Each plate magazine has an upper and a lower end frame, held apart by eight upright rods that also keep the stack in place. There are two magazines to an instrument, which makes 2,400 rods a year.

The frames' facing surfaces are 253 mm apart. Each rod stands in a socket 5.1 mm wide and 6 mm deep at both ends. Four of the eight must also pull the frames together: their sockets have a 4 mm floor with a 3.4 mm hole. The other four only guide. Use one part for both.

A full magazine weighs 4.5 kg, is lifted by its upper frame and may be snatched, so take 90 N for the set. Plates brush past the rods. Black, please, for looks. Dry laboratory air.

At 2,400 a year the rod should need as little cutting as possible. I take 5 mm bright bar in free-cutting steel, which fits the 5.1 mm sockets as drawn, and machine only its ends.

Length is 253 + 2 × 6 = 265 mm, so the rods bottom in their sockets and set the distance between the frames. Each end is tapped M3, 8 mm deep. A 10 mm screw through the 4 mm floor engages 6 mm. M3 leaves a 1 mm wall in the bar, where M4 would leave half that. The 90 N over four screws is nothing to them.

In the guiding rods the threads stay empty. That costs a little tapping but saves a second part and a chance to mix them up. The ends have a 0.3 mm chamfer to find the sockets. Blackening gives the colour and adds no thickness.

The model, in CadQuery:

```python
"""Cassette rod."""

import cadquery as cq

PITCH = {3: 0.5, 4: 0.7, 5: 0.8, 6: 1, 8: 1.25}
CASSETTE_H = 301
FOOT_T = 30
CROWN_T = 18
CASSETTE_ROD_D = 5
SOCKET = 6


def tapped(body, face, m, depth):
    """Blind threads, drilled three pitches deeper."""
    return (
        body.faces(face)
        .workplane(origin=(0, 0, 0))
        .hole(m, depth)
        .faces(face)
        .workplane(origin=(0, 0, 0))
        .hole(round(m - PITCH[m], 1), depth + 3 * PITCH[m])
    )


ROD_CHAMFER = 0.3
ROD_THREAD = 8
CASSETTE_ROD_L = CASSETTE_H - FOOT_T - CROWN_T + 2 * SOCKET


def make_cassette_rod():
    rod = (
        cq.Workplane("XY")
        .circle(CASSETTE_ROD_D / 2)
        .extrude(CASSETTE_ROD_L)
        .edges("%CIRCLE")
        .chamfer(ROD_CHAMFER)
    )
    rod = tapped(rod, ">Z", 3, ROD_THREAD)
    rod = tapped(rod, "<Z", 3, ROD_THREAD)
    return rod


result = make_cassette_rod()
```
